Under the hood of a tablet maker's mixer granulator, five ends of square steel frame tube stand open, and fine powder would settle in them: four on the beams below the bowl and one on the arm that holds the chopper motor. Each tube is 100 mm square outside with a 6 mm wall, so its bore is 88 mm square with 6 mm corner radii; nothing may stand out past the tube's end or form a ledge there, and the tubes, which have no other opening, belong to a welded frame. The part carries no load, and 60 are needed a year.

A plate laid over the tube's end would stand proud, and one set deep inside would leave a pocket for powder. This one fits into the bore with its outer face level with the tube's end.

It is 87 mm square with 6 mm corners, so 0.5 mm is left all round in a tube of exact size, and the weld has little gap to fill. Rolled tube is not that exact: with 0.8 mm less outside and 0.5 mm more wall, both within the usual tolerances, the bore is only 99.2 − 2 × 6.5 = 86.2 mm. A cap with 0.1 mm all round in the exact tube, 87.8 mm square, is then 1.6 mm too wide to go in, and even one of 87 mm is 0.8 mm too wide. So the bore of the delivered tube is measured before the caps are cut, and the cap is made 1 mm smaller than the narrowest one: 87 mm square for a bore of 88 mm, 85.2 mm for one of 86.2 mm. Its corners get the largest radius measured in the bore's corners, and the tube's own seam is ground flat inside where the cap sits. With no load to carry, 3 mm is thick enough.

A 6 mm hole in the middle lets the air escape while the tube is welded shut; otherwise the heated air would blow out through the molten seam.

The cap is laser-cut from S235, which welds to the steel tube, and is painted with it.

CAD program (build123d, mm):

```python
"""Beam cap."""

from functools import cache
from build123d import *

TUBE_CAP_GAP = 0.5  # all round, in a bore of exact size; if the narrowest bore measured is smaller, add half the difference
TUBE_T = 6
COLUMN = 100
TUBE_CAP_T = 3
BREATHER = 6  # vents each closed tube for welding
DOWN = (Align.CENTER, Align.CENTER, Align.MAX)


def rounded(w, h, r, at=Pos(), wall=0):
    """A rectangle with round corners; with a wall, a hollow section."""
    with BuildSketch(Plane(at)) as sketch:
        RectangleRounded(w, h, r)
        if wall:
            RectangleRounded(w - 2 * wall, h - 2 * wall, r - wall, mode=Mode.SUBTRACT)
    return sketch.sketch


def drill(places, d, depth):
    """Holes that run into the piece against each place's z."""
    with Locations(*places):
        Cylinder(d / 2, depth, align=DOWN, mode=Mode.SUBTRACT)


def tube_cap(w, h):
    """Lies flush in the end of a hollow section, so that no powder gathers there."""
    with BuildPart() as cap:
        extrude(rounded(w - 2 * (TUBE_T + TUBE_CAP_GAP), h - 2 * (TUBE_T + TUBE_CAP_GAP), TUBE_T), -TUBE_CAP_T)
        drill([Pos()], BREATHER, TUBE_CAP_T)
    return cap.part


@cache
def make_beam_cap():
    return tube_cap(COLUMN, COLUMN)


result = make_beam_cap()
```
